This piece closes the front of the outer bay in a drone's right front wing. x runs from the bay's middle to the tip, stations run aft from the leading edge, and heights are from the chord line.

- Fill the 580 mm bay from station 75 on top, round the nose, to station 79 below, with 0.6 mm seams to the next skins.
- Outer shape: nose radius 10.8. Above, tangent arcs of 50 and 240 reach height 23.7 at station 75. Below, arcs of 50 and 138 lead to a flat 15.3 deep from station 40.
- The frame leaves 0.7 mm under that surface, glue included: ribs at x = ±55 and ±165, end ribs 14 wide at ±283, a strip at station 75, a spar 22 wide at station 71.
- 2.2 mm tapping screws on top: x = ±283, station 35. An M3 screw from below: x = 260, station 71.
- Suction to 1 kPa; sun and rain.
- 24 a year.

The shape bends in one direction only, so a flat sheet can make it without a mould. I take birch plywood, 0.6 mm thick, which leaves 0.1 mm for glue. It is laser-cut, bent hot over a form of the wing, and painted against rain.

Unrolled, the section measures about 168 mm between the seams, and the blank is 579.4 mm long. Both ends lie over the wide end ribs, and both long edges over the strip and the spar, so every edge has something to be glued to.

The ribs stand 110 mm apart. As a flat strip held at both ends, the skin would see 17 MPa at 1 kPa, which birch plywood carries; the curve only helps.

There are three holes, all cut in the flat: two of 2.4 mm for the tapping screws, and one of 3.4 mm for the M3 screw. The last lies toward the tip only, so this skin has a hand.

The part in CadQuery (millimetres):

```python
"""Right outer nose skin."""

import math
import cadquery as cq

BAY = 580  # each front wing has two equal bays
NOSE_R, BELLY_DEPTH = 10.8, 15.3  # the nose is as tight as plywood bends
SKIN = 0.6
SEAM = 0.6
UPPER_SEAM, LOWER_SEAM = 75, 79
SPAR_AT = 71
WING_BOLT_IN = 30  # from a panel's end
JOINT_RIB = 14
SEAM_SCREW_AT = 35
PILOT_CLEAR = 2.4
BOLT_CLEAR = 3.4
TOP_R = 240
BAY_END = BAY / 2 - WING_BOLT_IN


def walk(side, steps, seam):
    """One side of the section from the leading edge: side, station, height and slope.

    A step is a radius, the slope at the arc's end and the flat after it. It gives the arc's middle, its end and the flat's end.
    A radius of None reaches the belly's depth; a flat of None reaches the seam.
    """
    places, station, height, slope = [], 0, 0, math.pi / 2
    for radius, end, flat in steps:
        radius = radius or (BELLY_DEPTH - height) / (1 - math.cos(slope))
        end = math.radians(end)
        for turn in ((slope + end) / 2, end):
            places.append((side, station + radius * (math.sin(slope) - math.sin(turn)), height + radius * (math.cos(turn) - math.cos(slope)), turn))
        _, station, height, slope = places[-1]
        flat = flat or (seam - station) / math.cos(slope) - SEAM / 2
        station, height = station + flat * math.cos(slope), height + flat * math.sin(slope)
        places.append((side, station, height, slope))
    return places


def inside(place, inset):
    """y and z at a depth below the surface."""
    side, station, height, slope = place
    return -station - inset * math.sin(slope), side * (height - inset * math.cos(slope))


upper = walk(1, [(NOSE_R, 33, 2), (50, 13, 2), (TOP_R, 3, None)], UPPER_SEAM)
lower = walk(-1, [(NOSE_R, 22, 2), (50, 7, 2), (None, 0, None)], LOWER_SEAM)
section = [*lower[:0:-1], (1, 0, 0, math.pi / 2), *upper[1:]]

outer = [inside(place, 0) for place in section]
inner = [inside(place, SKIN) for place in reversed(section)]

profile = cq.Workplane("YZ").moveTo(*outer[0])
for points in (outer, inner):
    if points is inner:
        profile = profile.lineTo(*points[0])
    for k in range(1, len(points) - 1, 3):
        profile = profile.lineTo(*points[k]).threePointArc(points[k + 1], points[k + 2])
    profile = profile.lineTo(*points[-1])
skin = profile.close().extrude((BAY - SEAM) / 2, both=True)

# the seam screws, square to the upper arc
_, station, height, slope = upper[5]
screw_slope = math.asin(math.sin(slope) - (SEAM_SCREW_AT - station) / TOP_R)
screw_z = height + TOP_R * (math.cos(screw_slope) - math.cos(slope))
screws = (
    cq.Workplane(cq.Plane(origin=(0, -SEAM_SCREW_AT, screw_z), xDir=(1, 0, 0), normal=(0, math.sin(screw_slope), math.cos(screw_slope))))
    .pushPoints([(end * (BAY - JOINT_RIB) / 2, 0) for end in (-1, 1)])
    .circle(PILOT_CLEAR / 2)
    .extrude(2, both=True)
)

# the wing bolt, through the flat belly
bolt = cq.Workplane("XY", origin=(BAY_END, -SPAR_AT, -BELLY_DEPTH)).circle(BOLT_CLEAR / 2).extrude(2, both=True)

result = skin.cut(screws).cut(bolt)
```
